A round bearing boss, 107.95 mm in diameter, ends a swing arm, and a disc brake has to be carried from its side. Your part is the support between boss and brake. From the boss's axis, a 12.7 mm caliper shelf is screwed against the support's underside with two M10 × 25 screws, 105 mm out and 51 mm to each side. The brake cylinder is 75.5 mm square, is centred 134 mm out and passes up through the support's level. When the brake holds, it drags sideways with about 2.1 kN at that radius, so the joint to the boss sees some 280 Nm. The arm works indoors. Annual need is 100, one for each arm.

Braking tries to peel the support off the boss, so I want a long seam. The plate's root is cut to the boss's radius with 0.15 mm of room, and wraps round about 110° of it. That gives roughly 100 mm of weld on each face. From there the sides flare to 124 mm, wide enough for the screws.

The outer end is forked, with a 79 mm notch that lets the cylinder through with nearly 2 mm each side. Between boss and notch, 41 mm of solid plate ties the prongs together. The screws enter 12 mm beyond the shelf, so 12.7 mm S355 gives them full thread. It is laser-cut, which makes the curved root as cheap as a straight one, and drilled and tapped for the screws only once it is welded, so they lie true to the bearings. Tapping can't cure a tilt: the shelf follows the plate's underside, so a jig has to hold that face square to the boss's axis while both seams are welded.

The part in FreeCAD (millimetres):

```python
"""Swivel ledge."""

import FreeCAD as App
import Part
from FreeCAD import Vector

T13 = 12.7
WELD_GAP = 0.15
BRAKE_E = 75.5
BRAKE_WINDOW = 79
PAD_R = 134
SHELF_W = 124
SHELF_SCREWS = [(105, 51), (105, -51)]
LEDGE_END = 119
SWIVEL_BOSS_D = 107.95

back = [(25, 42), (85, SHELF_W / 2)]
thickness = T13
boss = SWIVEL_BOSS_D

half, notch, root = SHELF_W / 2, BRAKE_WINDOW / 2, PAD_R - BRAKE_E / 2 - 0.75
edge = [*back, (LEDGE_END, half), (LEDGE_END, notch), (root, notch)]
points = [Vector(x, -y, 0) for x, y in edge] + [Vector(x, y, 0) for x, y in reversed(edge)]
outline = Part.makePolygon(points + [points[0]])
ledge = Part.Face(outline).extrude(Vector(0, 0, thickness))

# Round the two upright edges at the outer corners
corners = [
    e for e in ledge.Edges
    if abs(e.CenterOfMass.x - LEDGE_END) < 0.01 and abs(abs(e.CenterOfMass.y) - half) < 0.01
]
ledge = ledge.makeFillet(4, corners)

# The boss hole's seam is turned to the open side, clear of the ledge
boss_hole = Part.makeCylinder(boss / 2 + WELD_GAP, thickness + 2, Vector(0, 0, -1))
boss_hole.rotate(Vector(0, 0, 0), Vector(0, 0, 1), 180)
screw_holes = [Part.makeCylinder(5, thickness + 2, Vector(x, y, -1)) for x, y in SHELF_SCREWS]
for hole in [boss_hole, *screw_holes]:
    ledge = ledge.cut(hole)

result = ledge.removeSplitter()
Part.show(result)
```
